Two upright aluminium side plates, 3 mm thick, carry the radar's shelf ahead of the mast. Sideways loads, up to 250 N on the radar, would let their free front edges fold over. Design the piece that ties those edges together. Measure x forward from the mast's axis and z from the shelf's underside. The plates' inner faces stand 45 mm to each side of the centre line. Their front edge rises from x 185, z −162 to x 380, z −35, then goes straight up to the shelf; the corner between is rounded to a 6 mm radius. The radar's two cables come down between the plates and leave below, at x 88 to 100; keep that way open. It will be welded in and painted, out in the spray. Six a year.

Tying two edges along their whole length turns a pair of loose plates into a stiff box, so I close the front with one strip. It is laser-cut from 3 mm 5052, the same thickness as the side plates, which keeps the welds even.

The strip is 90 mm wide and fills the gap from plate to plate. A single bend of about 57°, with a 3 mm inner radius, lets it follow both parts of the front edge: a 231 mm slope and a 33 mm upright. One bent piece saves a weld across the corner.

Its outer face lies within 0.2 mm of the plates' edges, which gives the welder a clean corner. The top stops 1 mm short of the shelf, so it cannot hold the shelf off its seat. The lower end stops at x 185. Behind that the bottom is open for the cables and for drainage.

CAD program (build123d, mm):

```python
"""Knee face. A bent strip between the fronts of the two knees."""

import math
from build123d import *

MAST_D = 90
KNEE_H, KNEE_X, KNEE_LIP = 162, (185, 380), 35  # its depth, its reach below and above, and the upright part of its front
BRACKET_T = 3


def legs_to_edges(start, heading, legs):
    """A tangent chain of straights and arcs in the plane, and its end."""
    point, way, edges = Vector(start), Vector(1, 0).rotate(Axis.Z, heading), []
    for leg in legs:
        if isinstance(leg, tuple):
            radius, angle = leg
            centre = point + way.rotate(Axis.Z, math.copysign(90, angle)) * radius
            middle, end = (centre + (point - centre).rotate(Axis.Z, angle * k) for k in (0.5, 1))
            edges.append(Edge.make_three_point_arc(point, middle, end))
            way = way.rotate(Axis.Z, angle)
        else:
            end = point + way * leg
            edges.append(Edge.make_line(point, end))
        point = end
    return edges, point


def folded(points, t, radius=None):
    """The section of a bent strip: points lie on its middle, radius is the inner one."""
    points, radius = [Vector(p) for p in points], (radius or t) + t / 2
    ways = [(b - a).normalized() for a, b in zip(points, points[1:])]
    turns = [0, *(math.degrees(math.atan2(a.cross(b).Z, a.dot(b))) for a, b in zip(ways, ways[1:])), 0]
    setback = [radius * math.tan(math.radians(abs(a) / 2)) for a in turns]
    flats = [(b - a).length - setback[k] - setback[k + 1] for k, (a, b) in enumerate(zip(points, points[1:]))]
    sides = []
    for off in (t / 2, -t / 2):
        legs = [leg for flat, a in zip(flats, turns[1:]) for leg in [flat] + [(radius - math.copysign(1, a) * off, a)] * bool(a)]
        start = points[0] + ways[0].rotate(Axis.Z, 90) * off
        sides.append((start, *legs_to_edges(start, math.degrees(math.atan2(ways[0].Y, ways[0].X)), legs)))
    (a, left, b), (c, right, d) = sides
    return Face(Wire([*left, Edge.make_line(b, d), *right, Edge.make_line(c, a)]))


x = KNEE_X[1] - BRACKET_T / 2
with BuildPart() as face:
    extrude(Plane.XZ * folded([(KNEE_X[0], 2 - KNEE_H), (x, 1 - KNEE_LIP), (x, -1)], BRACKET_T), MAST_D / 2, both=True)

result = face.part
```
